A cylindrical electronics housing, 120 mm in diameter and about 5 kg, rests on two supports in an underwater vehicle. Design the support; 60 are needed a year.
- The housing's axis lies 78 mm above the keel plate. Heights below are from that axis.
- The housing slides in from the bow, and out again for service, without scratching or sticking.
- M5 screws come up through the keel plate 42 mm either side of the middle.
- A clamp closes from above at height 0. Its M5 x 30 screws stand 90 mm either side, are turned from below and need at least 12 mm of thread in the clamp.
- When they are slackened, a spring round each screw (7.5 mm outside, 12 mm free) must lift the clamp by 2.4 mm.
- Leads up to 6 mm thick with 16 mm connectors are threaded through one after another, 60 to 69 mm out at heights −48 to −55: three to port, two to starboard.
- Seawater, sand.

Sliding in seawater without grease calls for acetal, and 60 a year are milled from 20 mm plate.

The bore is 120.4 mm, and its centre lies 0.2 mm above the housing's axis. The housing therefore rests on the bottom at exactly 78 mm, and has its play at the sides and above. A 3 mm cone on the bow side catches the housing's end as it slides in.

The clamp's screws need a straight way up from below, so the block is 160 mm wide and carries ears out to 98 mm on each side. An ear is 16 mm thick, which leaves 14 mm of an M5 x 30 for the clamp. Wells 8 mm wide and 8 deep take the springs: with 12 mm of free length they still push after the clamp has risen 2.4 mm.

The keel screws get threads 16 mm deep. A 24 mm hole on each side passes a connector beside two leads that already lie there.

The model, in OpenSCAD:

```openscad
// Saddle. The clamp's screws go up through its ears: slackened from under the keel, they let two springs lift the clamp, and the hull slides out at the bow.

$fn = 96;
eps = 0.01;

// M5
SCREW = 5;
PITCH = 0.8;
CORE = 4.2;
CLEAR = 5.5;
RUN_OUT = 2; // pitches drilled past a blind thread

DECK_T = 12;
KEEL_Z = 32;
HULL_Z = 122;
HULL_D = 120;
SADDLE_T = 20;
SADDLE_HALF = 80;
SADDLE_SCREW_Y = 42;
EAR_HALF = 98;
CLAMP_SCREW_Y = 90;
// the hull slides on the bare acetal
SADDLE_LEAD_Y = 64;
SADDLE_LEAD_D = 24;
SADDLE_PLAY = 0.2;
SADDLE_LEAD_IN = 3;
CLAMP_EAR = 16;
LIFT_WELL = [8, 8]; // diameter, depth
SADDLE_DROP = HULL_Z - KEEL_Z - DECK_T;
SADDLE_TAP = 16;
GRIP_LIFT = 23;
GRIP_Z = KEEL_Z + DECK_T + GRIP_LIFT;
SADDLE_R = HULL_D / 2 + SADDLE_PLAY;
CORNER_R = 5.5;
HULL_FN = 240;

// Hangs down from the face at z = 0.
module bore(d, depth) {
    translate([0, 0, -depth])
        cylinder(d = d, h = depth + eps);
}

// A blind thread with its run-out.
module tapped(depth) {
    bore(SCREW, depth);
    bore(CORE, depth + RUN_OUT * PITCH);
}

module outline() {
    // rounds the inner corners under the ears
    offset(r = -CORNER_R) offset(delta = CORNER_R) {
        hull() {
            for (side = [1, -1])
                translate([side * (SADDLE_HALF - CORNER_R), CORNER_R - SADDLE_DROP])
                    circle(CORNER_R);
            translate([-SADDLE_HALF, -CLAMP_EAR])
                square([2 * SADDLE_HALF, CLAMP_EAR]);
        }
        translate([-EAR_HALF, -CLAMP_EAR])
            square([2 * EAR_HALF, CLAMP_EAR]);
    }
}

module profile() {
    difference() {
        outline();
        translate([0, SADDLE_PLAY])
            circle(SADDLE_R, $fn = HULL_FN);
        for (side = [1, -1])
            translate([side * SADDLE_LEAD_Y, GRIP_Z - HULL_Z])
                circle(d = SADDLE_LEAD_D);
    }
}

difference() {
    linear_extrude(SADDLE_T, center = true)
        profile();

    // lead-in for the hull
    translate([0, SADDLE_PLAY, SADDLE_T / 2 - SADDLE_LEAD_IN - eps])
        cylinder(
            h = SADDLE_LEAD_IN + 2 * eps,
            r1 = SADDLE_R - eps,
            r2 = SADDLE_R + SADDLE_LEAD_IN + eps,
            $fn = HULL_FN
        );

    for (side = [1, -1]) {
        // lift spring wells
        translate([side * CLAMP_SCREW_Y, 0, 0])
            rotate([-90, 0, 0])
                bore(LIFT_WELL[0], LIFT_WELL[1]);

        // saddle threads
        translate([side * SADDLE_SCREW_Y, -SADDLE_DROP, 0])
            rotate([90, 0, 0])
                tapped(SADDLE_TAP);

        // clamp screws
        translate([side * CLAMP_SCREW_Y, -CLAMP_EAR, 0])
            rotate([90, 0, 0])
                bore(CLEAR, CLAMP_EAR);
    }
}
```
